A vehicle's floating bumper is made in two halves that meet at mid-length on each side. Design the anchor in the front half that the rear half is screwed to.

Datum: the joint, at the corner between the band's inner face and the underside of its top ledge. Both are 2 mm steel sheet.
- The rear half's tongue, 15 wide and 10 thick, lies along the band with its top 20 below the ledge. It reaches 45 past the joint.
- Two M5 x 16 screws come up through it, 15 and 35 from the joint and 7.5 from the band.
- A fixed wall stands 29 inboard of the band, and the band gives 14 towards it.

Fully pressed, the bumper's buffers push back with 560 N, half of it through the two joints. The screws are undone whenever the bumper comes off. 300 a year.

Two-millimetre sheet can't hold an M5 thread that is undone often, so a solid block is welded into the corner. It is sawn from S235 flat bar: 40 long, 15 wide and 20 high.

The height brings its face down to the tongue. The width is all that the wall allows: 29 less the band's 14 of travel. The length leaves 10 beyond each screw, and the block starts 5 back from the joint, so it can't hold the two bands apart.

The threads are blind, 10 deep. With 10 of the screw in the tongue, 6 are engaged. That is ample for 140 N across two screws. Stopping short of the top also keeps the ledge whole.

The weld along the ledge spreads the force over 40 mm of thin sheet. The ledge ends flush with the block's inboard side, which just meets the wall at full travel, so this weld is dressed flush: a proud bead would take from the 14. The threads are masked for coating.

The part in build123d (millimetres):

```python
"""Splice block. Welded into each end of the front half.
Drawn upside down: z = 0 lies against the ledge and z runs downwards; the origin is 25 from the joint and 7.5 from the band."""

from build123d import *

SPLICE_W = 15
SPLICE_BLOCK = (40, 20)
SPLICE_HOLE = 10
THREAD_DEPTH = {5: 10, 6: 19, 8: 18, 10: 21}
PITCH = {3: 0.5, 4: 0.7, 5: 0.8, 6: 1, 8: 1.25, 10: 1.5}
LOW = (Align.CENTER, Align.CENTER, Align.MIN)
CUT = Mode.SUBTRACT


def turned(*points):
    """Half section (radius, z) of a round piece."""
    with BuildSketch(Plane.XZ) as section:
        Polygon(*points, align=None)
    return section.sketch


SIDES = (1, -1)


def core_of(d):
    return round(d - PITCH[d] + 0.01, 1)


def blind_depth(d, depth):
    """How deep the drill's point goes under a blind thread."""
    return depth + 3 * PITCH[d] + 0.3 * core_of(d)


def blind_hole(d, depth, core, tip):
    """A tapped or reamed hole to depth, in a drilled core that ends in the drill's point at tip."""
    with BuildPart() as hole:
        revolve(turned((0, 0), (d / 2, 0), (d / 2, -depth), (core / 2, -depth), (core / 2, 0.3 * core - tip), (0, -tip)), Axis.Z)
    return hole.part


def blind_thread(d):
    return blind_hole(d, THREAD_DEPTH[d], core_of(d), blind_depth(d, THREAD_DEPTH[d]))


SPLICE_HOLES = [(s * SPLICE_HOLE, 0) for s in SIDES]

with BuildPart() as block:
    Box(SPLICE_BLOCK[0], SPLICE_W, SPLICE_BLOCK[1], align=LOW)
    with Locations(*[(x, y, SPLICE_BLOCK[1]) for x, y in SPLICE_HOLES]):
        add(blind_thread(5), mode=CUT)

result = block.part
```
